Inside a wedge-shaped powered loudspeaker, a partition keeps the woofers' air and pressure out of the compartment that holds mains and amplifier.

Interfaces, from the middle of the partition's rear face:

- The clear space there is 640 mm wide and 183 mm high. Top and bottom close in toward the rear at 5 degrees each.
- The plywood sides have grooves 6 mm deep; top and bottom have grooves 5 mm deep. All are made for a 15 mm panel and stand upright.
- Six loudspeaker leads of 2.4 mm must pass, in a bought rubber grommet for a 16 mm hole and a 15 mm wall.
- An acoustic foam pad on the front face has a 32 mm hole in its middle.

It must be airtight, must not rattle, and should stiffen the shell. 1,200 a year.

Airtight and rattle-free means glued all round, so the panel is 15 mm plywood like the grooved shell that it joins. It then glues well and braces top, bottom and sides against each other.

It is 652 mm wide, which fills both side grooves. Its upper and lower edges are sawn at 5 degrees to lie flat on the groove floors. At the rear face it is 193 mm high, and at the front face about 2.6 mm more. Square edges would touch along one corner only and leave a wedge for the glue to fill.

The only opening is one 16 mm hole in the middle, in line with the hole in the foam. All six leads share its grommet, so there is one place to seal. Being central, the hole also leaves the panel alike left and right, so it cannot be fitted the wrong way round sideways.

The panel saw cuts the outline and bevels; the router makes the hole from one side.

The part in FreeCAD (millimetres):

```python
"""Element bay wall."""

from math import cos, radians, tan
import FreeCAD as App
import Part
from FreeCAD import Vector

WIDTH = 670
HOUSING = 6  # depth of the grooves and rebates in the sides
BAY_DEEP = 70  # amplifier compartment
EL_HIGH = 294
EL_DEEP = 545
EL_PLY = 15
TAPER = 5  # of top and bottom
EL_GROOVE = 5  # in top and bottom
EL_SPAN = WIDTH - 2 * (EL_PLY - HOUSING)
EL_WALL_Y = EL_DEEP - BAY_DEEP - 2 * EL_PLY
BUSH_D = 16


def slope(angle):
    return tan(radians(angle))


def el_half(y, under=0):
    """Half the element's height at y, so far under the outer face of its top."""
    return EL_HIGH / 2 - y * slope(TAPER) - under / cos(radians(TAPER))


def board(span, y0, y1, thick, start=0, end=0):
    """A panel lying on z = 0. Its ends at y0 and y1 are sawn so many degrees in from square."""
    profile = [(y0, 0), (y1, 0), (y1 - thick * slope(end), thick), (y0 + thick * slope(start), thick)]
    points = [Vector(-span / 2, y, z) for y, z in profile]
    return Part.Face(Part.makePolygon(points + points[:1])).extrude(Vector(span, 0, 0))


def element_upright(y):
    """A panel between top and bottom: rear face on z = 0, front face at the cabinet's y."""
    half = el_half(y + EL_PLY, EL_PLY - EL_GROOVE)
    return board(EL_SPAN, -half, half, EL_PLY, -TAPER, -TAPER)


result = element_upright(EL_WALL_Y).cut(Part.makeCylinder(BUSH_D / 2, EL_PLY))
Part.show(result)
```
